Hold up a plastic blank, 210 mm long and 2 to 4 thick, while a 6 mm cutter mills both long edges to a specimen 37 wide, with a waist of 19 over 80 mm and R60 arcs. The cutter passes 0.1 mm outside the finished edge, 1 mm below the blank, and pushes sideways with 100 N. From the blank's middle, a clamp bar is drawn down by M4 screws at ±113, 700 N each and undone for every blank; the fixture plate below has countersunk M4 screws at ±97. Sixty are needed a year.

The cutter runs below the blank's underside, so the support must follow the specimen's long edges and stay inside them. Its flanks stand 0.5 mm back, 0.6 mm from the cutter. The shape is milled from aluminium and hard anodised against wear from blanks and chips.

It is 238 long and 27 high. A nest 213 long and 1.5 deep places the blank lengthwise with 3 mm of play. Even a 2 mm sheet stands out of it, so the clamp presses on the blank and not on the shoulders.

The clamp screws' holes are threaded M6, 12 deep, for steel inserts, because aluminium threads would wear with every blank. Two M4 threads from below fix the support. Between them the 18 mm waist bends 100 x 194³ / (48 x 69,000 x 12,400) = 0.02 mm under the side load.

CAD program (build123d, mm):

```python
"""Heavy support."""

from collections import namedtuple
from build123d import *

INSERT_D = 6
PITCH = {3: 0.5, 4: 0.7, 5: 0.8, 6: 1, 8: 1.25, 10: 1.5}
TAP_DRILL = {3: 2.5, 4: 3.3, 5: 4.2, 6: 5, 8: 6.8, 10: 8.5}
UP = (0, 0, 1)
DOWN = (0, 0, -1)
SIDES = (-1, 1)


def span(size, middle=0):
    return middle - size / 2, middle + size / 2


SUPPORT_H = 27
NEST = 1.5
BAR_END = 12.5
Bar = namedtuple("Bar", "length width waist gauge radius")  # support and clamp bar stand 0.5 inside the specimen's outline
HEAVY = Bar(238, 36, 18, 80, 60.5)


def at_z(z, points):
    return [(*p, z) for p in points]


def facing(point, way):
    return Plane(origin=point, z_dir=way).location


def prism(sketch, axis, limits, mode=Mode.ADD):
    """Extrudes a sketch along x (drawn in y, z), y (x, z) or z (x, y)."""
    low, high = sorted(limits)
    plane = {"x": Plane.YZ.offset(low), "y": Plane.XZ.offset(-high), "z": Plane.XY.offset(low)}[axis]
    extrude(plane * sketch, high - low, dir=plane.z_dir, mode=mode)


def block(x, y, z, mode=Mode.ADD):
    with Locations((sum(x) / 2, sum(y) / 2, sum(z) / 2)):
        Box(abs(x[1] - x[0]), abs(y[1] - y[0]), abs(z[1] - z[0]), mode=mode)


def turned(profile, points=((0, 0, 0),), way=UP, mode=Mode.ADD):
    """A body of revolution through (diameter, distance) at each point, along way."""
    corners = [(0, 0, profile[0][1])] * (profile[0][0] > 0) + [(d / 2, 0, h) for d, h in profile] + [(0, 0, profile[-1][1])] * (profile[-1][0] > 0)
    solid = Solid.revolve(Face(Wire.make_polygon(corners)), 360, Axis.Z)
    with Locations(*[facing(p, way) for p in points]):
        add(solid, mode=mode)


def tapped(points, way, m, depth):
    """A blind thread, with the tap drill's room under it."""
    core, floor = TAP_DRILL[m], depth + 1.6 * PITCH[m]
    turned([(m, 0), (m, depth), (core, depth), (core, floor), (0, floor + 0.3 * core)], points, way, Mode.SUBTRACT)


def bar_holes(bar, inset):
    return [(0, s * (bar.length / 2 - inset)) for s in SIDES]


CLAMP_INSET, SUPPORT_INSET = 6, 22


def dog_bone(bar):
    """A specimen's outline: from the parallel waist, one arc rises to each broad end."""
    with BuildSketch() as sketch:
        Rectangle(bar.width, bar.length)
        if bar.gauge:
            with GridLocations(bar.waist + 2 * bar.radius, 0, 2, 1):
                SlotCenterToCenter(bar.gauge, 2 * bar.radius, rotation=90, mode=Mode.SUBTRACT)
    return sketch.sketch


def nest(bar):
    """213 long for the blank of 210."""
    return span(bar.width), span(bar.length - 2 * BAR_END), (SUPPORT_H - NEST, SUPPORT_H)


bar = HEAVY

with BuildPart() as part:
    prism(dog_bone(bar), "z", (0, SUPPORT_H))
    block(*nest(bar), Mode.SUBTRACT)
    tapped(at_z(SUPPORT_H, bar_holes(bar, CLAMP_INSET)), DOWN, INSERT_D, 12)
    tapped(at_z(0, bar_holes(bar, SUPPORT_INSET)), UP, 4, 11)

result = part.part
```
